Each wing of a small drone carries a control flap on two hinges, and this is the bracket for the inner one, 200 a year. It stands on the rear face of a 3 mm plywood spar; measured from that face and the wing's chord plane, the hinge axis is 8 mm behind and 0.6 mm below, with a 3 mm pin in a brass bush 4 mm across and 7 mm long. The pin's head bears on the inboard side and the flap runs 0.3 mm off the outboard side, so the bracket also fixes the flap endwise. Between the skins there is about 12.5 mm of height at the spar and 9.5 mm at 15 mm behind it, shrinking slowly outboard. If the flap jams, the servo pulls on this hinge with 52 N fore and aft.

The bracket is a plain block, 7 mm thick to match the bush and 15 mm long from the spar, which leaves 4.9 mm of nylon behind the hinge's hole. Its top and bottom follow the wing's section and leave room for adhesive. The section is taken at the outboard face, where the wing is thinnest, so the block fits over its whole thickness.

Powder-printed PA12 gives that curved outline without a tool, and small blocks like this fill gaps in a build.

The hole is 4.2 mm, so the 4 mm bush is bonded in with 0.1 mm all round. About 3 mm of nylon remains above and below it. The brass, not the nylon, wears against the pin.

The 52 N pulls on a bonded face of about 7 x 12 mm: 52 / 84 = 0.6 MPa, a light load for a structural adhesive.

The part in CadQuery (millimetres):

```python
"""Inner lug. The finished part lies flat: its x runs aft, with the spar's rear face at x = 28, its y up from the wing's chord plane, and its z along the span."""

import math
import cadquery as cq

WALL = 0.9
BOND = 0.2
INSIDE = WALL + BOND
EDGE = 0.8  # half the trailing edge's thickness
LEAN = 0.03  # draft at the leading edge
STATIONS = (0, 0.15, 0.35, 0.55, 0.75, 0.9, 1)
WING_ROOT = (370, -226, 84, 7, 16, 21, 17.5, 7.5, 7, 14.5, 15.5, 12.5, 9)
WING_TIP = (970, -116, 83, 5, 9.5, 11.5, 8.5, 3.5, 3.5, 7, 8, 6.5, 5)
PLY = 3
ELEVON_X0 = 630
HINGE_Y = 36
HINGE_Z = -0.6
HINGE_SPAR_Y = 25
LUG_W = 7


def steps(a, b, n):
    return [a + (b - a) * k / n for k in range(n + 1)]


def solve(f, low, high):
    """Where the rising function f passes zero."""
    for _ in range(32):
        mid = (low + high) / 2
        low, high = (mid, high) if f(mid) < 0 else (low, mid)
    return mid


def row(x):
    """The wing's row at x, between its root and its tip."""
    f = (x - WING_ROOT[0]) / (WING_TIP[0] - WING_ROOT[0])
    return [a + (b - a) * f for a, b in zip(WING_ROOT, WING_TIP)]


def surface(x, s, side):
    """y and distance from the chord plane at the root s of the chord; side 1 is the top, -1 the underside."""
    _, front, rear, *offsets = row(x)
    heights = (0, *(offsets[:5] if side > 0 else offsets[5:]), EDGE)
    z = sum(h * math.prod((s - b) / (a - b) for b in STATIONS if b != a) for a, h in zip(STATIONS, heights))
    return front + (rear - front) * s * (s + LEAN) / (1 + LEAN), z


def skin(x, s, side, depth):
    """The point that lies depth under the outside."""
    y, z = surface(x, s, side)
    ys, zs = (a - b for a, b in zip(surface(x, s + 1e-4, side), surface(x, s - 1e-4, side)))
    yx, zx = (a - b for a, b in zip(surface(x + 0.5, s, side), surface(x - 0.5, s, side)))
    run = math.hypot(ys, zs)
    inward = depth * math.hypot(1, (yx * zs - zx * ys) / run) / run
    return x, y + zs * inward, side * (z - ys * inward)


def root_at(x, y, side, depth):
    return solve(lambda s: skin(x, s, side, depth)[1] - y, 0, 1)


def height(x, y, side=1, depth=0):
    return skin(x, root_at(x, y, side, depth), side, depth)[2]


HINGE_BUSH = (4, 3.1)
LUG_GAP = 0.3
x = ELEVON_X0 - LUG_GAP

ys = steps(HINGE_SPAR_Y + PLY, HINGE_Y + 7, 4)
upper, lower = [[(y, height(x, y, side, INSIDE)) for y in ys] for side in (1, -1)]
parameters = list(range(len(ys)))

result = (
    cq.Workplane("XY")
    .spline(upper, parameters=parameters)
    .lineTo(*lower[-1])
    .spline(lower[::-1], parameters=parameters)
    .close()
    .moveTo(HINGE_Y, HINGE_Z)
    .circle((HINGE_BUSH[0] + BOND) / 2)
    .extrude(LUG_W)
)
```
